- Rear half of a robot's flared skirt, from hip to waist. Painted.
- Datum: floor, midway between the drive wheels; y rearward, z up.
- Below: a ring with its top at z 293, reaching about 250 to each side and 271 rearward.
- Above: chest covers from z 702, reaching 116 sideways and 114 rearward. They dip to z 672 under the arms, between y −30 and 38, and slope back up to z 702 at y −42 and 52.
- Front skirt: meets this part at y 10. Its lip runs on to y 16, 1.55 mm under the common skin.
- Bracket faces with M4 nuts: y 110 at x ±112, z 462; y 90 at x ±42, z 660.
- Side stays with M3 threads at y 23: x ±217.2, z 340; x ±151.6, z 480; x ±116, z 635. Their faces lean inward by 31°, 18° and 7°.
- Load: 20 N push.
- 1,000 a year.

A double-curved shell of this size calls for a moulding. I use ABS with a 3 mm wall, pulled rearward from the mould.

Four screw wells lead in from the back to the brackets. Their 9.4 mm bores sink the M4 heads, and 2.5 mm floors take the clamping.

Along each side seam, a flap 1.4 mm thick covers the front skirt's lip with 0.15 mm of play, so the joint stays closed to the eye. Three countersunk M3 screws per side pull pads inside the skirt onto the stays. Their heads sit just under the skin. These six holes lie across the mould's pull, so they are drilled and countersunk after moulding.

The wide, flat area above the hem would give most under a push. One rib crosses it at z 330, and two more climb to the lower bracket screws. They taper from 2 to 1.5 mm, so that they leave the mould.

The part in CadQuery (millimetres):

```python
"""Skirt rear."""

import math
import cadquery as cq

WALL = 3.0
SEAM = 0.8
DRAFT = math.tan(math.radians(0.6))  # on edges that run along a mould's pull
MID = 10  # y of the widest line of base, skirt and chest
# z, half width, front, rear, fullness of the front and of the rear
TORSO = [
    (280, 258, 288, 282, 2.36, 2.9), (296, 248, 266, 268, 2.36, 2.9), (330, 228, 223, 239, 2.33, 2.75),
    (380, 199, 177, 202, 2.35, 2.5), (450, 167, 145, 168, 2.5, 2.4), (540, 139, 120, 140, 2.7, 2.3),
    (620, 123, 106, 124, 2.9, 2.3), (700, 116, 98, 114, 3, 2.3), (780, 119, 97, 113, 3, 2.3),
    (880, 130, 102, 117, 2.8, 2.3), (960, 144, 108, 123, 2.5, 2.2), (1030, 158, 117, 129, 2.2, 2.1),
    (1075, 161, 122, 132, 2.1, 2.05), (1130, 161, 124, 133, 2.1, 2)]
HEM = 294
WAIST = 702
LAP = 6
LAP_FLAP = 1.4
RIB_DEEP, RIB_ROOT, RIB_TIP = 12, 2, 1.5  # inside the skirts
SIDE_SCREW_Y, SIDE_SCREW_Z = 23, (340, 480, 635)  # behind each seam of the skirt
TONGUE = [(-42, WAIST), (-30, 677), (0, 672), (20, 672), (38, 674), (52, WAIST)]  # y, z: the chest reaches into the skirt under each arm
FIX_X = 42
CHEST_REACH, SKIRT_REACH = 80, 100  # from y = MID to the brackets' faces
REAR_LEVEL = 660
SKIRT_FIX_X = 112
SKIRT_FIX_Z = 462
WELL_D, WELL_FLOOR = 9.4, 2.5
HEM_FIX_Z = 330
STAY = [(237, 307), (174, 412), (126, 558), (114, 650)]  # x, z: a strip behind each seam of the skirt
STAY_Y = 16
STAY_W = 26
COUNTERSINK = 7.2
X, Y, Z = cq.Vector(1, 0, 0), cq.Vector(0, 1, 0), cq.Vector(0, 0, 1)


def steps(a, b, count):
    return [a + (b - a) * k / count for k in range(count + 1)]


REAR = steps(84, 276, 24)


def blend(z):
    """The torso's row at z, on curves that pass through the given rows and never overshoot them."""
    rows = TORSO
    k = min(max(sum(r[0] <= z for r in rows) - 1, 0), len(rows) - 2)
    h = rows[k + 1][0] - rows[k][0]
    t, out = (z - rows[k][0]) / h, []
    for i in range(1, len(rows[0])):
        rate = lambda j: (rows[j + 1][i] - rows[j][i]) / (rows[j + 1][0] - rows[j][0])
        mean = lambda p, q: 2 * p * q / (p + q) if p * q > 0 else 0
        p = rate(k) if k == 0 else mean(rate(k - 1), rate(k))
        q = rate(k) if k == len(rows) - 2 else mean(rate(k), rate(k + 1))
        out.append((1 + 2 * t) * (1 - t) ** 2 * rows[k][i] + t * (1 - t) ** 2 * h * p
                   + t * t * (3 - 2 * t) * rows[k + 1][i] + t * t * (t - 1) * h * q)
    return out


def unit(turn, n):
    """Across and forward on a unit oval of fullness n, at a bearing from the front."""
    s, c = math.sin(math.radians(turn)), math.cos(math.radians(turn))
    r = (abs(s) ** n + abs(c) ** n) ** (-1 / n)
    return r * s, r * c


def skirt_behind(z, turn):
    """The outline of the rear skirt as a function of z and bearing."""
    half, front, rear, n_front, n_rear = blend(z)
    ahead = math.cos(math.radians(turn)) > 0
    u, v = unit(turn, n_front if ahead else n_rear)
    y = v * (front + MID if ahead else rear - MID)
    return cq.Vector(u * (half + y * math.tan(math.radians(1))), MID - y, z)


def inset(z, turn, d):
    """The point of the surface, moved d into it and kept at its height."""
    p, run = skirt_behind(z, turn), skirt_behind(z, turn + 1) - skirt_behind(z, turn - 1)
    out = cq.Vector(run.y, -run.x, 0).normalized()
    slope = (skirt_behind(z + 1, turn) - skirt_behind(z - 1, turn)).dot(out) / 2
    return p - out * (d * math.hypot(1, slope))


def hoop(points):
    """A spline closed by its chord."""
    return cq.Wire.assembleEdges([
        cq.Edge.makeSpline(points, parameters=[float(k) for k in range(len(points))]),
        cq.Edge.makeLine(points[-1], points[0])])


def rear_y(x, z, d):
    """Where the rear lies at x and z."""
    low, high = 180, 90
    for _ in range(16):
        turn = (low + high) / 2
        p = inset(z, turn, d)
        low, high = (turn, high) if p.x < abs(x) else (low, turn)
    return p.y


def grown(points, by):
    """The inner points of a line, moved to its left."""
    out = []
    line = [cq.Vector(u, v, 0) for u, v in points]
    for a, p, b in zip(line, line[1:], line[2:]):
        way = (p - a).normalized() + (b - p).normalized()
        g = 2 * by / way.Length ** 2
        out.append((p.x - way.y * g, p.y + way.x * g))
    return out


def block(x0, x1, y0, y1, z0, z1):
    return cq.Workplane("XY", origin=(x0, y0, z0)).box(x1 - x0, y1 - y0, z1 - z0, centered=False)


def tongue(g):
    edge = grown([(-150, WAIST), *TONGUE, (200, WAIST)], g)
    return (
        cq.Workplane("YZ", origin=(-200, 0, 0))
        .polyline([(-150, WAIST + g), *edge, (200, WAIST + g), (200, 1200), (-150, 1200)])
        .close()
        .extrude(400)
    )


def skirt_levels(d):
    """Closer together where the hem flares."""
    return [HEM - 1 - d + (WAIST + 15 - HEM + 2 * d) * t ** 1.3 for t in steps(0, 1, 16)]


def skirt_rear_form(d):
    """The solid under the surface, d below it."""
    return cq.Solid.makeLoft([hoop([inset(z, t, d) for t in REAR]) for z in skirt_levels(d)])


def stay_seat(z, y=SIDE_SCREW_Y):
    """The left stay's outer face at a height: z points out of the robot, x to the rear."""
    k = sum(high <= z for x, high in STAY)
    (x0, z0), (x1, z1) = STAY[k - 1:k + 1]
    x = x0 + (x1 - x0) * (z - z0) / (z1 - z0)
    return cq.Plane(origin=(x, y, z), xDir=(0, 1, 0), normal=(z1 - z0, 0, x0 - x1))


def stay_pads(half):
    """Seats inside the rear skirt, which the side screws draw onto the stays"""
    section = lambda d: cq.Wire.makePolygon(
        [cq.Vector(STAY_W / 2 + d, s * (half + d * DRAFT), z)
         for s, z in ((-1, -d * DRAFT), (1, -d * DRAFT), (1, 12), (-1, 12))], close=True)
    pad = cq.Solid.makeLoft([section(-STAY_W), section(60)], True)
    pads = [pad.moved(stay_seat(z, STAY_Y).location) for z in SIDE_SCREW_Z]
    return pads + [pad.mirror("YZ") for pad in pads]


def skirt_ribs():
    """One rib over the hem, and two that rise from it to the bracket's screws"""
    lines = [(Z, [(x, HEM_FIX_Z) for x in steps(-180, 180, 24)])]
    lines += [(X, [(s * SKIRT_FIX_X, z) for z in steps(HEM + 10, SKIRT_FIX_Z, 10)]) for s in (1, -1)]
    ribs, deep = [], Y * -RIB_DEEP
    for across, line in lines:
        root, tip = across * (RIB_ROOT / 2), across * (RIB_TIP / 2)
        points = [cq.Vector(x, rear_y(x, z, WALL / 2), z) for x, z in line]
        ribs.append(cq.Solid.makeLoft([
            cq.Wire.makePolygon([p - root, p + root, p + deep + tip, p + deep - tip], close=True)
            for p in points]))
    return ribs


def rod(at, d, length, draft=0.0):
    """A round bar towards the rear, wider along its way by its draft."""
    if draft:
        return cq.Solid.makeCone(d / 2, d / 2 + length * math.tan(math.radians(draft)), length, at, Y)
    return cq.Solid.makeCylinder(d / 2, length, at, Y)


SKIRT_WELLS = [
    cq.Vector(s * x, MID + reach, z)
    for x, reach, z in ((SKIRT_FIX_X, SKIRT_REACH, SKIRT_FIX_Z), (FIX_X, CHEST_REACH, REAR_LEVEL))
    for s in (1, -1)]

outside = skirt_rear_form(0)
body = cq.Workplane(obj=outside).intersect(
    block(-300, 300, MID + 0.3, 320, HEM, WAIST + 2)
    .cut(tongue(-SEAM / 2))
    .cut(block(-200, 200, 199, 330, WAIST - 5, 800))
)

# the room inside, less the screw wells, ribs and pads
room = skirt_rear_form(WALL).cut(*[rod(at, WELL_D + 4.4, 90, 1) for at in SKIRT_WELLS])
for rib in skirt_ribs() + stay_pads(8):
    room = room.cut(rib)
body = body.cut(room)

# the wells' bores
for at in SKIRT_WELLS:
    body = body.cut(rod(at + Y * WELL_FLOOR, WELL_D, 90, 1)).cut(rod(at - Y, 4.5, WELL_FLOOR + 2))

# the lap at the side seams
body = body.cut(
    cq.Workplane(obj=skirt_rear_form(LAP_FLAP))
    .intersect(block(-300, 300, MID, MID + LAP + 0.6, HEM - 1, WAIST))
)

# the side screws, sunk where their axes meet the skirt's outside
sink = (
    cq.Workplane("XZ")
    .polyline([(0, 10), (COUNTERSINK / 2, 10), (COUNTERSINK / 2, 0),
               (1.7, 1.7 - COUNTERSINK / 2), (1.7, -7), (0, -7)])
    .close()
    .revolve(360, (0, 0, 0), (0, 1, 0))
    .val()
)
for plane in map(stay_seat, SIDE_SCREW_Z):
    axis = cq.Edge.makeLine(plane.origin, plane.origin + plane.zDir * 30)
    at = axis.intersect(outside).Edges()[0].endPoint()
    screw = sink.moved(cq.Plane(origin=at, xDir=Y, normal=plane.zDir).location)
    body = body.cut(cq.Workplane(obj=screw)).cut(cq.Workplane(obj=screw.mirror("YZ")))

result = body
```
